A robot vacuum's drive wheel hangs on the end of this shaft, with its gearbox beside it. All heights are in mm from the wheel's inboard face, going outboard.

- Wheel insert: pressed on, nominal bore 4, up to 6.2, where it needs a shoulder.
- Inner bronze bush: bore 5, from 10.7 to 18.7.
- Plastic gear: moulded on, from 19.9 to 29.1, on a 5 mm seat.
- Thrust washer: 4 × 8 × 0.5, then the outer bronze bush, bore 4, from 30 to 34.

The wheel's load of 16 N acts at 9.1. Peak torque is 1 N m, in both directions. Side knocks must go into the two bushes, with 0.2 of end play at each. Some dust and damp get in. Make 500,000 a year.

The shaft grows from both ends to one collar, a shape that cold heading makes from wire without waste. At this volume that beats turning. The steel is 16MnCr5, case hardened, because the journals run in bronze for the product's life.

Only the two journals are ground, to 4.96 and 3.96 mm, which gives 0.04 mm of running play. The wheel and gear seats are knurled to carry torque. The 4 mm wheel seat is the weakest section: 16 × 1,000/(π × 4³) = 80 MPa at 1 N m, far below the steel's strength.

A 7 mm collar, 1 mm thick, stands 0.2 mm off the inner bush and takes side loads there. A shoulder at 29.3 mm carries the thrust washer, again 0.2 mm off its bush. The shaft is 34 mm long, from 0.4 to 34.4 mm, with chamfered ends for pressing.

The part in CadQuery (millimetres):

```python
"""Axle."""

import cadquery as cq

LEAD = 0.3  # lead-in chamfers
END_PLAY = 0.2
OUTPUT_H = (19.9, 25.2)
AXLE_D, AXLE_END_D, AXLE_PLAY, AXLE_H = 5, 4, 0.04, (0.4, 34.4)
COLLAR_D, COLLAR_T = 7, 1
OUTER_BUSH_H = 30
THRUST_WASHER = (4, 8, 0.5)  # between the axle's shoulder and the outer bush
DRIVER_L = 6.2
COLLAR_H = OUTPUT_H[0] - COLLAR_T
SHOULDER_H = OUTER_BUSH_H - END_PLAY - THRUST_WASHER[2]


def axle_profile(stock=0):
    """Wheel seat, journal, collar, gear seat and outer journal; the journals are headed with stock for grinding."""
    start, end = AXLE_H
    seat, journal, knurl, stub = AXLE_END_D / 2, (AXLE_D - AXLE_PLAY) / 2 + stock, AXLE_D / 2, (AXLE_END_D - AXLE_PLAY) / 2 + stock
    return [(0, start), (seat - LEAD, start), (seat, start + LEAD), (seat, DRIVER_L), (journal - 0.1, DRIVER_L), (journal, DRIVER_L + LEAD),
            (journal, COLLAR_H), (COLLAR_D / 2, COLLAR_H), (COLLAR_D / 2, OUTPUT_H[0]), (knurl, OUTPUT_H[0]), (knurl, SHOULDER_H - 0.1),
            (knurl - 0.1, SHOULDER_H), (stub, SHOULDER_H), (stub, end - LEAD), (stub - LEAD, end), (0, end)]


axle = cq.Workplane("XZ").polyline(axle_profile()).close().revolve(360, (0, 0), (0, 1))

result = axle
```
